- Shaft of a frameless motor that drives a robot's wheel; it also carries the brake and the encoder.
- Datum: motor axis, z from the reducer's face.
- Sun gear: 8 mm bore with a flat 3 mm from the axis, z = 18 to 25.
- Bearings 688 (8 x 16 x 5): z = 29 to 34 and 60 to 65, inner rings pressed on, 10.5 mm across their shoulders.
- Magnet ring: 40 mm bore, z = 38 to 52, bonded on. It runs 0.6 mm inside the stator.
- Brake disc: 8 mm bore with a 2 mm keyway, key 8 long, centred at z = 76.
- Encoder disc: 8 mm bore, z = 95.5 to 100.
- Torque 2 N m either way, 3500 rpm.
- Damp air, -40 °C.
- 200 a year.

An air gap of 0.6 mm leaves little for run-out, so the magnet ring's seat and both bearing journals belong to one piece. It is turned from 303 stainless, which cuts freely and doesn't rust in damp air, and the journals are ground.

The shaft is 82 mm long. Its middle swells to 39.97 mm for the magnets, which leaves a thin film for the adhesive, and a 43 mm collar stops the ring at z = 38. On both sides a 10.4 mm shoulder meets the bearing's inner ring only.

The journals are 8.008 mm for a press fit. The ends are 7.99 mm, so bearings, gear and discs slide over them to their places.

In a plain 8 mm section, 2 N m gives 16 x 2000 / (π x 8³) = 20 MPa of shear. That leaves room for the stress raised by the 1.2 mm deep keyway and by the gear's flat, which is milled over z = 18 to 25.

The part in build123d (millimetres):

```python
"""Rotor shaft."""

from build123d import *

LEAD_IN = 0.4
K6 = 0.008
G6 = 0.01
STACK = 10
ROTOR_BORE = 40
STACK_Z, CAP_Z, CAP_T = 40, 62, 7  # along the drive, from the reducer's face
BRAKE_Z = CAP_Z + CAP_T
BRAKE_L = 24
ENCODER_Z = BRAKE_Z + BRAKE_L
KEYS = {"wheel": (5, 25, 3), "pulley": (5, 16, 3), "reducer": (4, 16, 2.5), "brake": (2, 8, 1.2)}  # DIN 6885 A: width, length, depth in the shaft
BRAKE_KEY_Z, SUN_FLAT = BRAKE_Z + 7, (18, 25)
D_FLAT = 3  # from the axis of an 8 mm shaft to its flat


def rounded(points, radius):
    with BuildSketch() as outline:
        Polygon(*points, align=None)
        if radius:
            fillet(outline.vertices(), radius)
    return outline.sketch.face() if outline.sketch.face().normal_at().Z > 0 else -outline.sketch.face()


def contour(start, steps, inside=False):
    """Radius and z along steps of (diameter, length), with a lead-in on every outer corner."""
    points, z, out = [], start, -1 if inside else 1
    for k, (d, length) in enumerate(steps):
        lead = [k + way in (-1, len(steps)) or out * (d - steps[k + way][0]) > 4 * LEAD_IN for way in (-1, 1)]
        points += [(d / 2 - out * LEAD_IN, z), (d / 2, z + LEAD_IN)] if lead[0] else [(d / 2, z)]
        z += length
        points += [(d / 2, z - LEAD_IN), (d / 2 - out * LEAD_IN, z)] if lead[1] else [(d / 2, z)]
    return points


def half_section(start, outside, bore=()):
    """What is revolved about Z to give a turned piece."""
    inner = contour(start, bore, True) if bore else [(0, start), (0, start + sum(length for _, length in outside))]
    return Plane.XZ * rounded(contour(start, outside) + inner[::-1], 0)


def keyway(shaft, z, key):
    """The cutter's sweep for a key on +X of a shaft about Z."""
    width, length, depth = KEYS[key]
    with BuildPart() as cut:
        with BuildSketch(Plane.YZ.offset(shaft / 2 - depth)):
            with Locations((0, z)):
                SlotOverall(length, width, rotation=90)
        extrude(amount=width)
    return cut.part


ROTOR_SHAFT = (SUN_FLAT[0], [(8 - G6, 11), (8 + K6, 5), (10.4, 2), (ROTOR_BORE + 3, 2), (ROTOR_BORE - 0.03, STACK + 4), (10.4, CAP_Z - STACK_Z - STACK - 4), (8 + K6, 5), (8 - G6, ENCODER_Z + 4 - CAP_Z)])

with BuildPart() as shaft:
    revolve(half_section(*ROTOR_SHAFT))
    add(keyway(8, BRAKE_KEY_Z, "brake"), mode=Mode.SUBTRACT)
    with Locations((D_FLAT, 0, SUN_FLAT[0])):
        Box(4, 8, SUN_FLAT[1] - SUN_FLAT[0], align=(Align.MIN, Align.CENTER, Align.MIN), mode=Mode.SUBTRACT)

result = shaft.part
```
